Without a brake, the spring of a small clockwork toy would spend itself too fast. Design the rocking piece that slows it, with no spring or adjustment of its own.

It is driven by a PA6 star wheel with 10 pointed teeth, 3.9 mm in radius at the tips and 2.8 mm at the roots, which turns at up to 17 revolutions a second. The piece rocks on a fixed ABS post of 1.5 mm, 5.6 mm from the wheel's axis.

Room: a round wall of 7.4 mm radius about the wheel's axis, which its draft narrows to 7.36 mm at the level where the wheel's teeth begin. At the post, 6.0 mm lies free between the end faces. The wheel's teeth begin 2.1 mm above the lower face, and other wheels turn below that level.

It must rock by no more than 8.5 degrees each way, never jam, and run with a trace of grease. Quantity: 200,000 a year.

The brake works by inertia: each tooth has to throw the pallet over and back. So I put the mass far from the post, in an arc that lies round the star wheel, between radii of 5 and 6.4 mm, over 200 degrees. At rest that leaves 1.0 mm to the wall, and 0.96 mm at the arc's lower edge. At 8.5 degrees the arc's ends swing out by 0.83 mm and the play on the post adds 0.05 mm, so 0.08 mm stays free. An outer radius of 6.5 mm would give about 9% more inertia, but the ends could then touch the wall by 0.02 mm.

Two rounded noses point inward, 126 degrees apart. That is three and a half teeth of 36 degrees, so one nose meets a tooth as the other faces a gap, and the wheel rocks the piece by turns.

The arc is 3.8 mm thick and stays above the other wheels. Only the hub, 3 mm across, goes down to the lower face. It is 5.8 mm long, which leaves 0.1 mm at each end, and its bore of 1.6 mm runs loosely on the post. Acetal slides well on the PA6 wheel and, with a trace of grease, on the ABS post, so it needs no bushing. It is moulded in one piece.

The model, in CadQuery:

```python
"""Pallet. An anchor about its post. Its two noses are three and a half teeth apart, so the star wheel rocks it; its long arms give the inertia that brakes.
The origin is on the post's axis, 5.3 mm above the room's lower face; the wheel's axis is at x = 5.6."""

from math import acos, atan2, cos, degrees, hypot, radians, sin
import cadquery as cq

SLIP = 0.1  # running play of the bore on its post, on the diameter
LEAD_IN = 0.3  # chamfer on pegs, shafts and the mouths of bores
PALLET_AT = (-5.6, 0)
FLOOR = 5.3
PARTITION_Z = 1  # the room's upper wall; a boss of THRUST_H stands down from it round the post
END_PLAY = 0.1  # at each end of a wheel
THRUST_H = 0.3
POST_D = 1.5
MAIN_FACE = -3.2
NOSE_R, NOSE_ANGLE, NOSE_ROUND = 4, 63, 0.3
PALLET_IN_R, PALLET_OUT_R, PALLET_ANGLE, PALLET_HUB_D = 5, 6.4, 100, 3  # rocked by 8.5 degrees, the arc's ends clear the wall by 0.08


def polar(r, angle):
    return r * cos(radians(angle)), r * sin(radians(angle))


WHEEL_FROM, WHEEL_TO = END_PLAY - FLOOR, PARTITION_Z - END_PLAY
WHEEL_TOP = WHEEL_TO - THRUST_H

main_plane = cq.Plane(origin=(-PALLET_AT[0], 0, MAIN_FACE))


def nose(side):
    """A rounded tip whose flanks widen until they end within the arc."""
    x, y = polar(NOSE_R, 180 + side * NOSE_ANGLE)
    root_x, root_y = polar(PALLET_IN_R + 0.6, 180 + side * (NOSE_ANGLE - 1.5))
    root_round = 2 * NOSE_ROUND
    along = degrees(atan2(root_y - y, root_x - x))
    lean = degrees(acos((NOSE_ROUND - root_round) / hypot(root_x - x, root_y - y)))

    def tip(angle):
        dx, dy = polar(NOSE_ROUND, angle)
        return x + dx, y + dy

    def root(angle):
        dx, dy = polar(root_round, angle)
        return root_x + dx, root_y + dy

    return (
        cq.Workplane(main_plane)
        .moveTo(*tip(along + lean))
        .threePointArc(tip(along + 180), tip(along - lean))
        .lineTo(*root(along - lean))
        .lineTo(*root(along + lean))
        .close()
        .extrude(WHEEL_TOP - MAIN_FACE)
    )


pallet = (
    cq.Workplane(main_plane)
    .moveTo(*polar(PALLET_OUT_R, 180 - PALLET_ANGLE))
    .threePointArc(polar(PALLET_OUT_R, 180), polar(PALLET_OUT_R, 180 + PALLET_ANGLE))
    .lineTo(*polar(PALLET_IN_R, 180 + PALLET_ANGLE))
    .threePointArc(polar(PALLET_IN_R, 180), polar(PALLET_IN_R, 180 - PALLET_ANGLE))
    .close()
    .extrude(WHEEL_TOP - MAIN_FACE)
)
for side in (1, -1):
    pallet = pallet.union(nose(side))

hub = (
    cq.Workplane("XY", origin=(0, 0, WHEEL_FROM))
    .circle(PALLET_HUB_D / 2)
    .extrude(WHEEL_TOP - WHEEL_FROM)
)

result = (
    pallet.union(hub)
    .faces("<Z")
    .workplane(origin=(0, 0, 0))
    .hole(POST_D + SLIP)
    .faces("<Z")
    .edges(cq.selectors.RadiusNthSelector(0))
    .chamfer(LEAD_IN)
)
```
